- Hand latch at the waist of a pool robot; two of them hold the shell on the dirt tray. 40,000 a year.
- Datum: y from the robot's centreline, z from the floor, x from the latch's middle.
- Hinge: a 2.5 mm pin at y 96.4, z 105, between cheeks 52.5 mm apart. The notch above ends at z 111.5.
- Catch on the tray: a lip at y 96.1 to 99, its underside at z 57, its top outer edge bevelled. From y 97 outward the underside rises to z 58.4, as a lead-in for a barb. Behind it the tray wall lies at y 93.9 at z 62 and leans 10° inward going down. The pocket between lip and wall is open up to z 59.6.
- A fixed wall at y 90.1 stands behind the latch above z 62.
- The outer skin lies at about y 104 by the catch and 101.5 by the pin.
- One latch may carry the whole tray: 72 N.
- Opens by a finger, under 25 N at the tip, and swings to nearly 90°. It must not foul the catch as the shell is lowered.

Holding the tray and staying shut are separate jobs, so separate features do them. Two stiff hooks, 13 mm wide and 3 mm deep at the root, reach under the catch. At 36 N each and a 6 mm lever they see about 11 MPa. Between them a 0.9 mm tongue carries a 1.3 mm barb that snaps up behind the lip. I estimate 20 N at the tip to open it; that needs a test.

Acetal suits the spring, the hooks and the bare pin hole. The lever is a 3 mm plate that follows the skin, 1 mm proud, and runs down to z 16 for a long grip. Three chevron ribs give the finger hold.

Two heel ribs rest on the wall behind with 0.2 mm of play, so a free latch hangs near its shut position. Ramps of 52° under the hooks then swing it out past the bevelled catch as the shell comes down.

The model, in build123d:

```python
"""Latch."""

import math
from build123d import *

SLIM_DRAFT = math.tan(math.radians(0.6))  # on the hooks, tongue, ribs and knuckles
SIDES = (1, -1)
FLANK = {50: [(-240, 145), (-96, 144.5), (-45, 104.3), (30, 104.3), (53.5, 132.4), (130, 132.4), (240, 126)],
         93: [(-240, 138), (-105, 142), (-54, 102.8), (31, 102.8), (56, 130), (135, 130), (240, 122)],
         110: [(-240, 130), (-117, 140), (-63, 100.8), (32, 100.8), (64, 128), (140, 128), (240, 119)],
         124: [(-240, 121), (-131, 135), (-76, 97.7), (33, 97.7), (78, 126), (145, 125.5), (240, 116)],
         135: [(-240, 112), (-142, 129), (-84, 94), (34, 94), (98, 123), (150, 122), (240, 111)],
         143: [(-240, 104), (-148, 122), (-88, 90.5), (35, 90.5), (120, 117), (158, 116), (240, 103)],
         151: [(-240, 95), (-152, 113), (-91, 86), (36, 86), (136, 108), (165, 107), (240, 93)],
         163: [(-240, 80), (-156, 98), (-94, 78), (38, 78), (150, 93), (175, 91), (240, 76)]}
LATCH_W = 52
LATCH_T = 3
LATCH_PROUD = 1
LATCH_TIP, LATCH_TIP_W, LATCH_CORNER = 16, 30, 33
LATCH_PIVOT = (96.4, 105)
LATCH_R = 6
RECESS_Y = 93.9
CATCH_Y, CATCH_Z, CATCH_LIP, HOOK_W, HOOK_RAMP = 99, 57, 2.9, 13, 52
HEEL_Z, HEEL_TIP, HEEL_ROOT, HEEL_PLAY = 64, 3, 12, 0.2  # two ribs on the latch's back rest on the fixed wall at BRACKET_Y, so that it hangs near its shut position
TONGUE_W, TONGUE_T, TONGUE_ROOT, BARB, BARB_SLOPE = 20, 0.9, 102, 1.3, 50
BRACKET_Y = 90.1
LATCH_PIN_D = 2.5


def between(table, at):
    """The points of a table at any station, on curves through its rows that never overshoot them."""
    keys = list(table)
    rows = [[v for point in table[k] for v in point] for k in keys]
    rates = [[(b - a) / (k1 - k0) for a, b in zip(r0, r1)] for k0, k1, r0, r1 in zip(keys, keys[1:], rows, rows[1:])]
    slopes = [rates[0], *([2 * p * q / (p + q) if p * q > 0 else 0 for p, q in zip(a, b)] for a, b in zip(rates, rates[1:])), rates[-1]]
    i = min(sum(k <= at for k in keys), len(keys) - 1) - 1
    h = keys[i + 1] - keys[i]
    t = (at - keys[i]) / h
    values = [(1 + 2 * t) * (1 - t) ** 2 * a + t * (1 - t) ** 2 * h * p + t * t * (3 - 2 * t) * b + t * t * (t - 1) * h * q
              for a, b, p, q in zip(rows[i], rows[i + 1], slopes[i], slopes[i + 1])]
    return [Vector(u, v) for u, v in zip(values[::2], values[1::2])]


def inset(points, by, drift=None):
    """An open run of points, moved to its left by a wall; drift is how fast each point moves from section to section."""
    moved = []
    for i, point in enumerate(points):
        ways = [(b - a).normalized() for a, b in zip(points[max(i - 1, 0):i + 1], points[max(i, 1):i + 2])]
        lefts = [Vector(-way.Y, way.X) for way in (ways[0], ways[-1])]
        first, second = (by * math.hypot(1, drift[i].dot(left) if drift else 0) for left in lefts)
        middle, turn = (lefts[0] + lefts[1]).normalized(), lefts[0] - lefts[1]
        step = middle * ((first + second) / 2 / middle.dot(lefts[0]))
        if turn.length > 0.5:  # a crease: each side keeps its own wall
            step += turn * ((first - second) / turn.length ** 2)
        moved.append(point + step)
    return moved


def block(x0, x1, y0, y1, z0, z1, draft=0.0):
    """A box whose sides lean in by draft from z0 to z1."""
    lean = draft * abs(z1 - z0)
    (x0, x1), (y0, y1) = sorted((x0, x1)), sorted((y0, y1))
    return Solid.make_loft([Wire.make_polygon([(x0 + d, y0 + d, z), (x1 - d, y0 + d, z), (x1 - d, y1 - d, z), (x0 + d, y1 - d, z)])
                            for z, d in ((z0, 0), (z1, lean))], ruled=True)


def along_x(points, x0, x1):
    """A section (y, z), drawn out from x0 to x1."""
    wire = points if isinstance(points, Wire) else Wire.make_polygon(points)
    return Solid.extrude(Face(Plane.YZ.offset(x0) * wire), (x1 - x0, 0, 0))


def along_y(points, y0, y1):
    """A section (x, z), drawn out from y0 to y1."""
    wire = points if isinstance(points, Wire) else Wire.make_polygon(points)
    return Solid.extrude(Face(Plane.XZ.offset(-y0) * wire), (0, y1 - y0, 0))


def tapered(x0, x1, y0, y1):
    """All between x0 and x1, narrowing from y0 to y1."""
    (x0, x1), lean = sorted((x0, x1)), SLIM_DRAFT * abs(y1 - y0)
    return Solid.extrude(Face(Wire.make_polygon([(x0, y0, 0), (x1, y0, 0), (x1 - lean, y1, 0), (x0 + lean, y1, 0)])), (0, 0, 150))


def waist_y(z):
    return between(FLANK, z)[2].Y


def latch_face(inward, z0, z1):
    heights = [z0 + (z1 - z0) * i / 8 for i in range(9)]
    return [Vector((waist_y(z) if z > 55 else waist_y(55) - (55 - z) ** 2 / 500) + LATCH_PROUD - inward, z) for z in heights]


def latch_hooks():
    # Two stiff hooks carry the tray, and ribs under them swing a hanging latch past the catch as the shell comes down.
    # The barb of a springy tongue between them keeps the latch shut, up to about 20 N at its tip
    back, under, top = TONGUE_ROOT + 1, CATCH_Z - 0.3, CATCH_Z - 0.05
    inner = CATCH_Y - CATCH_LIP - 0.15
    tip, crest = inner - 2.8, inner - BARB / math.tan(math.radians(BARB_SLOPE))
    hook = [(back, under), (inner - 1.2, under), (tip, under - 0.6), (tip, under - 2.4), (back, under - 3)]
    ramp = [(back, under - 1), (tip, under - 1), (tip, under - 2.4), (back, under - 2.4 - (back - tip) * math.tan(math.radians(HOOK_RAMP)))]
    tongue = [(back, top), (inner, top), (crest, top + BARB), (crest - 0.4, top + BARB), (tip + 0.3, top + 0.4), (tip + 0.3, top - TONGUE_T + 0.05), (back, top - TONGUE_T - 0.05)]
    heel = [(back, HEEL_Z + HEEL_ROOT), (BRACKET_Y + HEEL_PLAY, HEEL_Z + HEEL_TIP), (BRACKET_Y + HEEL_PLAY, HEEL_Z), (back, HEEL_Z - 0.2)]
    outer = LATCH_W / 2 - 1
    spans = [(tongue, -TONGUE_W / 2, TONGUE_W / 2), *((hook, side * outer, side * (outer - HOOK_W)) for side in SIDES),
             *((ramp, side * x, side * (x - 1.8)) for side in SIDES for x in (outer, outer - HOOK_W + 1.8)),
             *((heel, side * outer, side * (outer - 1.8)) for side in SIDES)]
    return [along_x(section, -LATCH_W, LATCH_W) & tapered(x0, x1, back + 1, RECESS_Y - 5) for section, x0, x1 in spans]


def latch_pin(d, half):
    return Solid.make_cylinder(d / 2, 2 * half, Plane((-half, *LATCH_PIVOT), z_dir=(1, 0, 0)))


half, pivot = LATCH_W / 2, Vector(LATCH_PIVOT)
def section(outer, inner):
    a, b = latch_face(outer, LATCH_TIP - 1, pivot.Y + 0.7), latch_face(inner, LATCH_TIP - 1, pivot.Y + 0.7)
    return Wire([Edge.make_spline(a), Edge.make_line(a[-1], b[-1]), Edge.make_spline(b[::-1]), Edge.make_line(b[0], a[0])])
def outline(points):
    return along_y(points, 85, 112)
def chevron(size):
    run = [Vector(-size, 33 + size / 5), Vector(-size * 0.5, 35 - size * 0.8), Vector(size * 0.5, 35 - size * 0.8), Vector(size, 33 + size / 5)]
    return outline(run + inset(run, 1.8)[::-1])
with BuildPart() as latch:
    add(along_x(section(0, LATCH_T), -half, half))
    add(latch_pin(2 * LATCH_R, half) & block(-half, half, pivot.X - 1, 110, pivot.Y, 115))
    add(latch_pin(2 * (LATCH_R - LATCH_T), half) + block(-half, half, 85, pivot.X, pivot.Y - 2.5, pivot.Y + 2.5), mode=Mode.SUBTRACT)
    for side in SIDES:  # the knuckles
        add((latch_pin(2 * LATCH_R - 0.6, half) + block(-half, half, pivot.X, pivot.X + 4, pivot.Y - LATCH_R + 0.3, pivot.Y)) & tapered(side * half, side * (half - 3.7), 103, 85))
    add(latch_pin(LATCH_PIN_D + 0.3, half + 1), mode=Mode.SUBTRACT)
    add(outline([(-half - 1, 115), (-half - 1, LATCH_CORNER + 1.6), (-LATCH_TIP_W / 2, LATCH_TIP), (LATCH_TIP_W / 2, LATCH_TIP), (half + 1, LATCH_CORNER + 1.6), (half + 1, 115)]), mode=Mode.INTERSECT)
    add(outline([(-19.5, 60), (0, 39), (19.5, 60)]) & along_x(section(-1, 0.5), -half, half), mode=Mode.SUBTRACT)  # sunk arrow
    add([chevron(size) & along_x(section(-0.7, 1), -half, half) for size in (10, 15, 20)])  # grip ribs
    add(latch_hooks())

result = latch.part
```
